Three AAA cells inside a toy ball are shut in by this part, which a child must not be able to open without a tool; 150,000 are needed a year. The datum is the screw's axis on the holder's flat face, y along the cells: a brass M2.5 insert lies 3.4 mm below the face in a 6.2 mm well, the cell trough runs from y 7.2 to 57.9 between walls whose outsides are at x ±12.3, a slot in the head at y 57.9 is 8.4 mm wide and 1.6 mm high above the face, and an infrared diode shines out at (-5, -4.7). The two front cells, up to 10.5 mm thick, lie at x ±5.4 with axes 5.5 mm below the face, the screw must stay with the part when loosened, and in a fall, cushioned by the ball, the cells push outward with 20 N.

One screw and one hook close it. A tongue 8 mm wide goes into the head's slot, and the captive screw holds the other end. The screw has thread only at its tip and is driven once through a 2.1 mm hole in the 1.4 mm plate. A boss on the inside bears on the insert, and its 2.9 mm bore, 3.4 mm deep, gives the loosened thread a room to draw back into.

The plate is 23.4 mm wide over the cells and tapers to 4.4 mm below the screw, so it doesn't shade the diode.

A rib 1.2 mm wide and 2.9 mm high dips between the two front cells, keeps them in their lanes and stiffens the plate. With 20 N spread over 58 mm the rib's edge, which the draft thins to 1.0 mm, sees about 24 MPa, which ABS takes. The part is a plain injection moulding without slides.

CAD program (CadQuery, mm):

```python
"""Cell cover. The origin lies on the holder's flat face, 19.5 mm from the screw's axis toward the cells, so the screw is at y -19.5; z points out of the holder."""

import cadquery as cq

RIB = 1.2
LOCK_HOLE_D, LOCK_FLOOR, LOCK_ROOM_D, LOCK_ROOM_L = 2.1, 1.4, 2.9, 3.4
HEAD_Z = 38.4
HOLDER_WALL = 1.4
HOLDER_END = -12.3
COVER_SCREW_Z = -19.5
COVER_END = -23.6
TAIL_LEFT = -8.5
COVER_BOSS_D = 5.8
COVER_TONGUE = (8, 2)
AAA_ROOM = 5.5
AAA_AT = [(-5.4, -3.1), (0, 6.2), (5.4, -3.1)]


def both_sides(points):
    return points + [(-x, y) for x, y in points[::-1] if x]


wide, tail = AAA_AT[2][0] + AAA_ROOM + HOLDER_WALL - 0.6, HOLDER_END - HOLDER_WALL
half, tip = COVER_TONGUE[0] / 2, HEAD_Z + COVER_TONGUE[1]
points = both_sides([(2.2, COVER_END), (-TAIL_LEFT, tail), (wide, tail), (wide, HEAD_Z - 0.2), (half, HEAD_Z - 0.2), (half, tip)])
outline = cq.Sketch().polygon(points + points[:1]).vertices().fillet(0.6).reset()

plate = cq.Workplane("XY").placeSketch(outline).extrude(LOCK_FLOOR, taper=2)

# boss that bears on the insert, with room for the captive screw's thread
screw = cq.Workplane("XY", origin=(0, COVER_SCREW_Z, 0))
boss = screw.circle(COVER_BOSS_D / 2).extrude(-LOCK_ROOM_L, taper=2)
lock_hole = screw.circle(LOCK_HOLE_D / 2).extrude(LOCK_FLOOR)
lock_room = screw.circle(LOCK_ROOM_D / 2).extrude(-LOCK_ROOM_L)

# rib that keeps the two front cells in their lanes
rib_start, rib_end = HOLDER_END + 8, HEAD_Z - 5
rib = (
    cq.Workplane("XY", origin=(0, (rib_start + rib_end) / 2, 0))
    .rect(RIB, rib_end - rib_start)
    .extrude(-2.9, taper=2)
)

result = plate.union(boss).cut(lock_hole).cut(lock_room).union(rib)
```
